- Job: hold a cable bundle and a small circuit board behind and above the elbow motor in a robot's outer arm. Lengths count from the elbow axis, rearward negative; heights from two M4 bosses at (−84, ±18).
- Motor: with its seat it reaches 60 from the axis. An M4 pillar stands on it at (−41.5, 0), with its top at 119.5.
- Bundle: 20 mm thick. It twists on the elbow axis, arches back and comes down behind the bracket. Its clamp has an M5 screw at height 96, 18 to one side, and faces rearward.
- Board: 42 × 58, centred at −42, with M3 fixings on 32 × 48 and wiring above.
- The arm swings at up to 5 g; allow 25 N from cables and board.
- Sheet steel is stocked in 2 and 4 mm.
- 1,500 a year.

Two bosses low down, a board high up and a motor between them suggest one bent strip. It is 2 mm DC01, laser cut, bent twice and zinc plated, with no welding.

The foot lies on the bosses. The upright stands with its rear face at −68, so its front clears the motor by about 6 mm. The shelf runs forward over the motor, rests on the pillar, and stops at −20, which leaves 10 mm to the twisting bundle. The strip is 60 wide, to take the board's fixings at ±24.

If the pillar did nothing, 25 N at height 96 would bend the foot with 2.4 N m. The section modulus is 60 × 2² / 6 = 40 mm³, so that is 60 MPa, and 2 mm is enough. The pillar is there to stop the shelf shaking. The holes for board and clamp are sized for clinch nuts, since nobody can hold a loose nut behind them.

The model, in build123d:

```python
"""Harness bracket. x counts from the elbow axis, z from the table that the robot stands on: the two M4 bosses lie at z = 404."""

from collections import namedtuple
from build123d import *

CLEAR = {3: 3.4, 4: 4.5, 5: 5.5, 6: 6.6, 10: 11}
SHEET = 2
CLINCH = {3: (4.2, 6.3, 1.5), 4: (5.4, 7.9, 2), 5: (6.4, 8.7, 2)}  # self-clinching nuts: hole, body, height
BEND_R = 2
Reducer = namedtuple("Reducer", "flange flange_t pcd screw body depth out_z out_d out_pcd pilot flange_ring out_ring")
ELBOW = Reducer(115, 9, 102, 4, 90, 27.5, 21, 76, 57, 44, 92, 66)
J2_SEAT = 394
MOTOR_PILOT_H = 3
MOTOR_L = 60
J2_MOTOR_Z = J2_SEAT + ELBOW.depth - MOTOR_PILOT_H
CLIP_SCREW = 18
PAD_Z = 404
BRACKET_SCREWS = [(-84, -18), (-84, 18)]
BRACKET_W, BRACKET_X, BRACKET_CLIP_Z = 60, (-92, -68, -20), 500  # toe, upright and end
PILLAR_AT, PILLAR_L = (-41.5, 0), 45  # props the bracket on the J2 motor
BRACKET_TOP = J2_MOTOR_Z + MOTOR_L + PILLAR_L + SHEET
SIGNAL_X = -42
SIGNAL_HOLES = (32, 48)
FLIP = Rot(180, 0, 0)


def grid(size, x=0):
    return [(x + i * size[0] / 2, j * size[1] / 2) for i in (-1, 1) for j in (-1, 1)]


def rounded(points, radius=0, plane=Plane.XY):
    """A polygon with round corners; a point's third number is its own radius."""
    with BuildSketch(plane) as outline:
        Polygon(*[p[:2] for p in points], align=None)
        for p in points:
            if r := p[2] if len(p) > 2 else radius:
                fillet(outline.vertices().sort_by_distance((*p[:2], 0))[0], r)
    face = outline.sketch.face()
    return face if face.normal_at().dot(plane.z_dir) > 0 else -face


def at(z, points, flip=False):
    """Places at a height; flipped, their z points down."""
    return [Pos(x, y, z) * (FLIP if flip else Location()) for x, y in points]


(toe, upright, end), r = BRACKET_X, BEND_R + SHEET
section = [(toe, PAD_Z, 0), (upright + SHEET, PAD_Z, r), (upright + SHEET, BRACKET_TOP - SHEET, BEND_R), (end, BRACKET_TOP - SHEET, 0),
           (end, BRACKET_TOP, 0), (upright, BRACKET_TOP, r), (upright, PAD_Z + SHEET, BEND_R), (toe, PAD_Z + SHEET, 0)]
with BuildPart() as bracket:
    extrude(rounded(section, plane=Plane.XZ), BRACKET_W / 2, both=True)
    with Locations(*at(PAD_Z + SHEET, BRACKET_SCREWS)):
        Hole(CLEAR[4] / 2, SHEET)
    with Locations(*at(BRACKET_TOP, grid(SIGNAL_HOLES, SIGNAL_X))):
        Hole(CLINCH[3][0] / 2, SHEET)
    with Locations((*PILLAR_AT, BRACKET_TOP)):
        Hole(CLEAR[4] / 2, SHEET)
    with Locations(Pos(upright + SHEET, CLIP_SCREW, BRACKET_CLIP_Z) * Rot(0, 90, 0)):
        Hole(CLINCH[5][0] / 2, SHEET)

result = bracket.part
```
